- Holds a hand trigger and the end of its cable sheath inside the top corner of a chromed tubular handle.
- Datum: the trigger's pivot, a 5 mm pin.
- Handle: 28 mm tube, bent on a 70 mm centreline radius. The upright's axis is 25 mm outboard of the pivot and the top bar's axis 60 mm above.
- Trigger: 16 mm wide. Its heel, 33 mm below the pivot, needs a stop.
- Cable: a 1.5 mm wire runs down 27 mm inboard of the pivot. Both ends are made up, so it cannot be threaded through a closed hole. The sheath ends in an M6 stem with a nut on each side.
- The wire's nipple, 7 mm in diameter, lies 6.5 mm below the pivot in a pocket open toward the front, and must not drop out.
- Load: 60 N from the fingers, 180 N from the wire.
- 1,500 a year.

One folded U can carry the pin, stop the heel and anchor the sheath. It is 2 mm S355 sheet, laser cut and formed round a mandrel, because the cheeks are deep and only 19 mm apart. That gap leaves the trigger 1.5 mm on each side. The pin's holes are drilled through both cheeks together, after forming.

The floor lies 33 mm below the pivot and is the heel's stop. It runs on under the wire to a rounded end, with a 6.5 mm hole for the M6 stem. A 2.5 mm slit opens the hole to the edge, so the finished cable goes in sideways.

The cheeks' outer edges follow the inside of the tube's bend on a 59.7 mm radius, which gives a close joint for TIG welding. The front cheek is wider than the other and covers the nipple's pocket. The bracket is chromed together with the handle.

The part in FreeCAD (millimetres):

```python
"""Trigger bracket. A U under the trigger's pivot; its cheeks follow the inside of the handle's bend.

The origin is on the floor's underside, 35 straight below the pivot; x points outboard, y to the front and z up.
"""

from math import acos, cos, sin, sqrt
import FreeCAD as App
import Part
from FreeCAD import Vector

HANDLE_Y = 195
HANDLE_H = 750
HANDLE_D = 28
HANDLE_R = 70
WIRE_SLIT = 2.5
TRIGGER_Y = 170
TRIGGER_H = 690
TRIGGER_PIN = 5
TRIGGER_GAP = 19
TRIGGER_SHEET = 2
TRIGGER_FLOOR = 33
NIPPLE_AT = (-27, -6.5)
ADJUSTER_HOLE = 6.5


def rounded_block(length, width, height, z, radius):
    """A block standing on z, with its two lower edges along x rounded."""
    block = Part.makeBox(length, width, height, Vector(-length / 2, -width / 2, z))
    edges = [
        e for e in block.Edges
        if e.BoundBox.ZMax < z + radius and e.BoundBox.YLength < radius
    ]
    return block.makeFillet(radius, edges)


def channel(width, leg, t, length):
    """A U folded at an inside radius of t: back on z = 0, legs up, bends along x."""
    outside = rounded_block(length, width, leg, 0, 2 * t)
    inside = rounded_block(length, width - 2 * t, leg, t, t)
    return outside.cut(inside)


t, pivot = TRIGGER_SHEET, TRIGGER_FLOOR + TRIGGER_SHEET
touch = sqrt(HANDLE_D ** 2 - TRIGGER_GAP ** 2) / 2
centre = (HANDLE_Y - HANDLE_R - TRIGGER_Y, HANDLE_H - HANDLE_R - TRIGGER_H + pivot)
r, tube, front, top = HANDLE_R - touch, HANDLE_Y - TRIGGER_Y - HANDLE_D / 2, NIPPLE_AT[0] - 2, -12
crest = (top, centre[1] + sqrt(r ** 2 - (top - centre[0]) ** 2))
half = acos((top - centre[0]) / r) / 2  # half the angle of the bend's arc

y = -TRIGGER_GAP
bend_start = Vector(centre[0] + r, y, centre[1])
bend_end = Vector(crest[0], y, crest[1])
bend = Part.Arc(
    bend_start,
    Vector(centre[0] + r * cos(half), y, centre[1] + r * sin(half)),
    bend_end,
).toShape()
sides = Part.makePolygon([
    bend_end,
    Vector(front + 8, y, 7 * t),
    Vector(front, y, 4 * t),
    Vector(front, y, 0),
    Vector(tube, y, 0),
    Vector(tube, y, 3 * t),
    Vector(centre[0] + r, y, 3 * t),
    bend_start,
])
profile = Part.Face(Part.Wire([bend] + sides.Edges)).extrude(Vector(0, 2 * TRIGGER_GAP, 0))
pin = Part.makeCylinder(TRIGGER_PIN / 2, 2 * TRIGGER_GAP, Vector(0, y, pivot), Vector(0, 1, 0))
profile = profile.cut(pin)

# this cheek shuts the nipple's pocket
corners = [(front, 4 * t), (top, 4 * t), (top, pivot + 4), (front, pivot - 1), (front, 4 * t)]
cheek = Part.Face(
    Part.makePolygon([Vector(x, TRIGGER_GAP / 2, z) for x, z in corners])
).extrude(Vector(0, t, 0))

tongue_r = (TRIGGER_GAP - 3 * t) / 2
x0 = NIPPLE_AT[0] + 5 - 24 / 2
x1 = NIPPLE_AT[0] + 5 + 24 / 2
a = Vector(x0 + tongue_r, -tongue_r, 0)
b = Vector(x1 - tongue_r, -tongue_r, 0)
c = Vector(x1 - tongue_r, tongue_r, 0)
d = Vector(x0 + tongue_r, tongue_r, 0)
tongue = Part.Face(Part.Wire([
    Part.LineSegment(a, b).toShape(),
    Part.Arc(b, Vector(x1, 0, 0), c).toShape(),
    Part.LineSegment(c, d).toShape(),
    Part.Arc(d, Vector(x0, 0, 0), a).toShape(),
])).extrude(Vector(0, 0, t))

adjuster = Part.makeCylinder(ADJUSTER_HOLE / 2, t, Vector(NIPPLE_AT[0], 0, 0))
slit = Part.makeBox(
    2 * ADJUSTER_HOLE, WIRE_SLIT, t, Vector(NIPPLE_AT[0] - 2 * ADJUSTER_HOLE, -WIRE_SLIT / 2, 0)
)

result = (
    channel(TRIGGER_GAP + 2 * t, 3 * pivot, t, 4 * pivot)
    .common(profile)
    .fuse(cheek)
    .fuse(tongue)
    .removeSplitter()
    .cut(adjuster)
    .cut(slit)
    .removeSplitter()
)
Part.show(result)
```
